We need a roller to turn a 5 mm steel winch rope upward towards a tipping cradle.

It runs on two sealed 6200 bearings (10 x 30 x 9) on an M10 bolt. A spacer, 16 mm outside, sits between their inner rings and will be cut to suit. The bolt's axis is 58 mm above the drawbar, between two cheeks 49.6 mm apart; allow two 1 mm shims on each side. The rope passes underneath. It comes from a drum 282 mm ahead, on which it wanders 41 mm either side of the middle, and must leave near the middle.

The rope loads the roller with about 3 kN in normal work, and 14.5 kN if the winch stalls. It is wet and gritty there. 150 a year.

The rope arrives up to 8 degrees off line, so the roller has to gather it. A groove with 45 degree flanks, 24 mm wide at the mouth and 8 at the floor, leads it to the middle. The floor is 44 mm in diameter and the rims 60, so the 5 mm rope lies 8 mm deep and can't climb out easily.

The roller is 45 mm wide. With four shims that leaves 0.6 mm between the cheeks.

It is turned from S235 bar. Each end has a seat 9 mm deep, bored to 29.98 mm so that the bearing's outer ring is a light press fit. The 25 mm bore between leaves a 2.5 mm shoulder behind each ring and clears the spacer. Under the groove 9.5 mm of steel remains.

The outside is zinc plated and the seats are masked. A stall would overload the bearings long before the roller: each would take 7.25 kN, three times the 2.4 kN static rating of a 6200, and its races may dent. The manual must therefore say that after a stall the roller is turned by hand with the rope slack, and both bearings are changed if it runs rough.

The model, in CadQuery:

```python
"""Roller."""

import cadquery as cq

ROLLER_D = 60
ROLLER_W = 45
GROOVE_D = 44
BEARING_D = 30
BEARING_W = 9
ROLLER_BORE = 25

GROOVE_MOUTH, GROOVE_FLOOR, BEARING_SEAT = 24, 8, BEARING_D - 0.02

half = [
    (ROLLER_BORE / 2, ROLLER_W / 2 - BEARING_W),
    (BEARING_SEAT / 2, ROLLER_W / 2 - BEARING_W),
    (BEARING_SEAT / 2, ROLLER_W / 2),
    (ROLLER_D / 2 - 1, ROLLER_W / 2),
    (ROLLER_D / 2, ROLLER_W / 2 - 1),
    (ROLLER_D / 2, GROOVE_MOUTH / 2),
    (GROOVE_D / 2, GROOVE_FLOOR / 2),
]

result = (
    cq.Workplane("XZ")
    .polyline(half + [(r, -z) for r, z in reversed(half)])
    .close()
    .revolve(360, (0, 0, 0), (0, 1, 0))
)
```
